This pin joins a robot's push rod to the tail of its forearm, and carries 55 kN across its axis in either direction while the joint rocks. All distances run from the outer face of the rod's eye. The eye is bored Ø60 mm and 44 mm long, with six M6 threads on Ø90 in that face. The forearm's housing starts at 46 mm with a lip seal for Ø60, 8 mm wide. Two taper roller bearings follow, whose inner rings slide on and are clamped over a spacer tube: one of 50 mm bore with its back at 55 mm, one of 40 mm bore with its back at 248.5 mm. The tube's own bore is 50.2 mm up to 201.5 mm, and from there narrows to 40.2 mm at 219.5 mm. An M35 × 1.5 locknut, 8 mm thick, closes the stack, and a cap leaves room up to 260 mm. Grease must reach the bearings from a nipple on the eye's side. One goes into each of 300 robots a year.

The load acts in the middle of the eye, 22 mm in, and overhangs the first bearing. At that bearing's pressure centre, 39 mm farther on, bending is 55 kN × 39 mm / 12,070 mm³ = 178 MPa. At the step from Ø60 to Ø50 it is 150 MPa, with a 1.5 mm radius against the notch. So the pin is turned from 42CrMo4, quenched and tempered, and its seats are ground.

One Ø60 land fills the eye and runs on under the seal. The seats are 0.02 mm under the bearings' bores, so the rings slide and the nut can set the preload. Between them the pin tapers from Ø50 to Ø40, just ahead of the second bearing, which carries far less.

A Ø104 flange, 10 mm thick, takes the six screws and two jacking threads. Grease enters an M6 nipple thread and leaves by an Ø18 bore at the far tip, behind the second bearing. The tip ends at 258 mm, 2 mm short of the cap.

The part in build123d (millimetres):

```python
"""Tail pin. Z = 0 is the outer face of the rod's eye; the pin runs down from it, so the brief's distances are negative here."""

import math
from collections import namedtuple
from build123d import *

PRESS = 0.02  # here the play of the ground pin, in its eye and in the inner rings that slide on it
SHOULDER_FILLET = 1.5  # where a loaded pin steps down to its bearing
GAP = 2  # between machined faces that turn past each other
FINE_BREAK = 0.3
EDGE_BREAK = 0.4
PITCH = {3: 0.5, 4: 0.7, 5: 0.8, 6: 1, 8: 1.25, 10: 1.5, 12: 1.75, 16: 2, 20: 2.5, 24: 3}
TAP_DRILL = {3: 2.5, 4: 3.3, 5: 4.2, 6: 5, 8: 6.8, 10: 8.5, 12: 10.2, 16: 14, 20: 17.5, 24: 21}
CLEAR = {3: 3.4, 4: 4.5, 5: 5.5, 6: 6.6, 8: 9, 10: 11, 12: 13.5, 16: 17.5, 20: 22}
HEAD = {3: 5.5, 4: 7, 5: 8.5, 6: 10, 8: 13, 10: 16, 12: 18, 16: 24}  # ISO 4762
Taper = namedtuple("Taper", "code bore od width cup grams corner", defaults=(0.8,))
BEARING_40 = Taper(32008, 40, 68, 19, 14.5, 270)
BEARING_50 = Taper(33110, 50, 85, 26, 20, 590, 1.6)
Cap = namedtuple("Cap", "d thick circle screws screw spigot")
PIVOT_CAP = Cap(104, 10, 90, 6, 6, 11)
NIPPLE_BOSS = (14, 3)  # diameter, height
Pivot = namedtuple("Pivot", "name hub first bearing cap length boss room core land seal seal_width shoulder nut pitch nut_od nut_width")
MAIN = Pivot("Main", True, BEARING_50, BEARING_40, PIVOT_CAP, 140, 54, 74, 60, 60, 85, 8, 15, 35, 1.5, 52, 8)
LONG = MAIN._replace(name="Tail", length=210)
ROD_EYE = 44
CENTRE = ((0, 0),)


def polar(radius, angle, about=(0, 0)):
    return (about[0] + radius * math.cos(math.radians(angle)), about[1] + radius * math.sin(math.radians(angle)))


def circle(d, count, start=0):
    return tuple(polar(d / 2, start + 360 * k / count) for k in range(count))


def corners(x, y):
    return ((x, y), (-x, y), (-x, -y), (x, -y))


def cap_screws(cap):
    return circle(cap.circle, cap.screws, 45 if cap.screws == 4 else 0)


def up(z, x=0, y=0):
    return Plane((x, y, z), (1, 0, 0), (0, 0, 1))


def down(z, x=0, y=0):
    return Plane((x, y, z), (1, 0, 0), (0, 0, -1))


def contour(points):
    """A closed wire through corners (x, y), or (x, y, radius) where they are rounded."""
    ends = []
    for before, here, after in zip([points[-1], *points], points, [*points[1:], points[0]]):
        corner, radius = Vector(here[:2]), here[2] if len(here) > 2 else 0
        back, on = (Vector(before[:2]) - corner).normalized(), (Vector(after[:2]) - corner).normalized()
        if radius:
            half = math.radians(back.get_angle(on)) / 2
            ends.append((corner + back * (radius / math.tan(half)), corner + (back + on).normalized() * (radius / math.sin(half) - radius), corner + on * (radius / math.tan(half))))
        else:
            ends.append((corner,))
    edges = []
    for here, after in zip(ends, [*ends[1:], ends[0]]):
        if len(here) > 1:
            edges.append(Edge.make_three_point_arc(*here))
        edges.append(Edge.make_line(here[-1], after[0]))
    return Wire(edges)


def outline(points, plane=Plane.XY):
    face = Face(contour(points))
    return plane * (face if face.normal_at().Z > 0 else Face(contour(points[::-1])))


def prism(points, low, high, plane=Plane.XY):
    return Solid.extrude(outline(points, plane.offset(low)), plane.z_dir * (high - low))


def spun(points, plane=Plane.XY, angle=360):
    """A half section (radius, height), revolved about the plane's normal."""
    return plane * Solid.revolve(outline(points, Plane.XZ), angle, Axis.Z)


Cut = namedtuple("Cut", "kind name plane spots d depth free lead arc", defaults=(0, 0, None))
DRILL_POINT, JIG_POINT = math.tan(math.radians(20)), math.tan(math.radians(31))  # points of 140 and 118 degrees
PAD_CORNER = 8
POINT_CLEAR = 0.5  # the chamfer mill's point runs so far beside the edge that it breaks


def drilled(name, plane, spots, d, depth):
    return Cut("drill", name, plane, spots, d, depth)


def tapped(name, plane, spots, d, depth):
    return Cut("tap", name, plane, spots, d, depth)


def countersunk(name, plane, spots, d, size=EDGE_BREAK, arc=None, inside=POINT_CLEAR):
    """The chamfer in the mouths of holes. inside: how far the cutter's point runs from the wall."""
    return Cut("mouth", name, plane, spots, d, size + inside, d, size, arc)


def sunk(name, plane, spots, screw, through, deep=None):
    """Clearance holes with counterbores for socket cap screws."""
    return [drilled(name, plane, spots, CLEAR[screw], through + 0.5),
            Cut("sink", name + " heads", plane, spots, HEAD[screw] + 1, deep or screw + 0.5, CLEAR[screw])]


def pilot(cut):
    """Diameter and full depth of what is drilled for a hole."""
    if cut.kind == "tap":
        return TAP_DRILL[cut.d], cut.depth + 2 * PITCH[cut.d]
    return (cut.d - 0.3, cut.depth + 1.5) if cut.kind == "ream" else (cut.d, cut.depth)


def point_circle(cut):
    """The radius on which the chamfer mill's point runs."""
    return cut.d / 2 + (cut.depth - cut.lead) * (1 if cut.kind == "edge" else -1)


def swarf(cut):
    """What a feature takes away, at each of its spots."""
    if cut.kind == "pad":
        tool = prism([(*p, PAD_CORNER) for p in corners(cut.d[0] / 2, cut.d[1] / 2)], -cut.depth, 0)
    elif cut.kind == "rim":
        tool = spun([(cut.d / 2, 0), (cut.free / 2, 0), (cut.free / 2, -cut.depth), (cut.d / 2, -cut.depth)])
    elif cut.kind in ("edge", "mouth"):
        r, (start, end) = point_circle(cut), cut.arc or (0, 360)
        inner = [(r - cut.depth, 0)] if cut.kind == "edge" or cut.arc else [(0, -cut.depth), (0, 0)]
        tool = spun([*inner, (r + cut.depth, 0), (r, -cut.depth)], Plane.XY.rotated((0, 0, start)), end - start)
    elif cut.kind in ("drill", "jig", "ream", "tap"):
        d, depth = pilot(cut)
        mouth = [(cut.d / 2, 0), (cut.d / 2, -cut.depth), (d / 2, -cut.depth)] if d < cut.d else [(d / 2, 0)]
        tool = spun([(0, 0), *mouth, (d / 2, -depth), (0, -depth - (JIG_POINT if cut.kind == "jig" else DRILL_POINT) * d / 2)])
    else:
        mouth = [(cut.d / 2 + cut.lead, 0), (cut.d / 2, -cut.lead)] if cut.lead else [(cut.d / 2, 0)]
        tool = spun([(0, 0), *mouth, (cut.d / 2, -cut.depth), (0, -cut.depth)])
    return [Location(cut.plane) * Pos(*spot) * tool for spot in cut.spots]


def machine(cuts):
    """Cuts the features from the part that is being built."""
    add([shape for cut in cuts if cut.kind != "core" for shape in swarf(cut)], mode=Mode.SUBTRACT)


def cup_backs(pivot):
    """Where the backs of the two outer rings stand, from the housing's sealed end. A hub's cap stays 1 off its ring."""
    return pivot.shoulder + pivot.first.cup, pivot.length - pivot.cap.spigot - pivot.bearing.cup - pivot.hub


def cone_backs(pivot):
    inner, outer = cup_backs(pivot)
    return inner - pivot.first.width, outer + pivot.bearing.width


Turned = namedtuple("Turned", "outside inside cuts grooves threads fillets", defaults=((), (), (), (), ()))


def half_section(piece):
    """The corners (radius, z) of a turned piece: up the outside, down the inside."""
    inside = piece.inside or [(0, piece.outside[0][1]), (0, piece.outside[-1][1])]
    ring = [(Vector(d / 2, z), c[0] if c else 0) for d, z, *c in [*piece.outside, *reversed(inside)]]
    points = []
    for (before, _), (here, c), (after, _) in zip([ring[-1], *ring], ring, [*ring[1:], ring[0]]):
        points += [here + (other - here).normalized() * c for other in (before, after)] if c else [here]
    return [(round(p.X, 4), round(p.Y, 4)) for p in points]


def fillet_at(piece, corner):
    return next((radius for *other, radius in piece.fillets if math.dist(corner, other) < 0.001), 0)


def flange_outside(cap):
    return [(cap.d, 0, 0.5), (cap.d, cap.thick, 1), (NIPPLE_BOSS[0], cap.thick), (NIPPLE_BOSS[0], cap.thick + NIPPLE_BOSS[1], 0.5)]


def flange_cuts(cap):
    face, jacks = up(cap.thick), circle(cap.circle, 2, 0 if cap.screws == 4 else 90)
    return [*sunk("screws", face, cap_screws(cap), cap.screw, cap.thick), countersunk("screws", face, cap_screws(cap), HEAD[cap.screw] + 1, FINE_BREAK),
            tapped("jacking holes", face, jacks, cap.screw, cap.thick + 2.5 * PITCH[cap.screw]), countersunk("jacking holes", face, jacks, cap.screw, FINE_BREAK)]


def nipple_thread(cap):
    return tapped("nipple", up(cap.thick + NIPPLE_BOSS[1]), CENTRE, 6, 11)


def cone_seats(pivot):
    return [bearing.bore + (-PRESS if pivot.hub else PRESS) for bearing in (pivot.first, pivot.bearing)]


PIN_TAPER = (30, 12)  # a hub's pin narrows between these distances from its second bearing
Journal = namedtuple("Journal", "steps relief thread fillets")


def journal(pivot, start, way):
    """Land, bearing seats and nut thread of a pivot whose housing begins at start."""
    inner, outer = (start + way * z for z in cone_backs(pivot))
    (first, second), neck, relief, tip = cone_seats(pivot), outer - way * 4, outer - way * 1, outer + way * (pivot.nut_width + 1.5)
    taper = [(d, outer - way * (pivot.bearing.width + z)) for d, z in zip((first, second), PIN_TAPER) if pivot.hub]
    steps = [(pivot.land - PRESS, inner, 1), (first, inner), *taper, (second, neck, 0.8), (pivot.nut, neck), (pivot.nut, tip, 1)]
    return Journal(steps[::way], (pivot.nut - 1.6 * pivot.pitch, *sorted((neck, relief))), (pivot.nut, pivot.pitch, tip, relief), [(first, inner, SHOULDER_FILLET)] * pivot.hub)


def flanged_pin(pivot, eye, way_d):
    """Grease runs from the nipple through the pin to the bearings."""
    steps, relief, thread, fillets = journal(pivot, -eye - GAP, -1)
    top, tip = pivot.cap.thick + NIPPLE_BOSS[1], steps[0][1]
    ways = [drilled("grease way", up(top), CENTRE, TAP_DRILL[6], 45), drilled("grease way", down(tip), CENTRE, way_d, top - tip - 43)]
    return Turned([*steps, (pivot.land - PRESS, 0), *flange_outside(pivot.cap)], (), [*ways, nipple_thread(pivot.cap), *flange_cuts(pivot.cap)], [relief], [thread], fillets)


TAIL_ROD_PIN = flanged_pin(LONG, ROD_EYE, 18)
piece = TAIL_ROD_PIN

with BuildPart() as part:
    revolve(outline([(r, z, fillet_at(piece, (2 * r, z))) for r, z in half_section(piece)], Plane.XZ))
    for d, low, high in piece.grooves:
        revolve(outline([(d / 2, low), (d / 2 + 4, low), (d / 2 + 4, high), (d / 2, high)], Plane.XZ), mode=Mode.SUBTRACT)
    if piece.cuts:
        machine(piece.cuts)

result = part.part
```
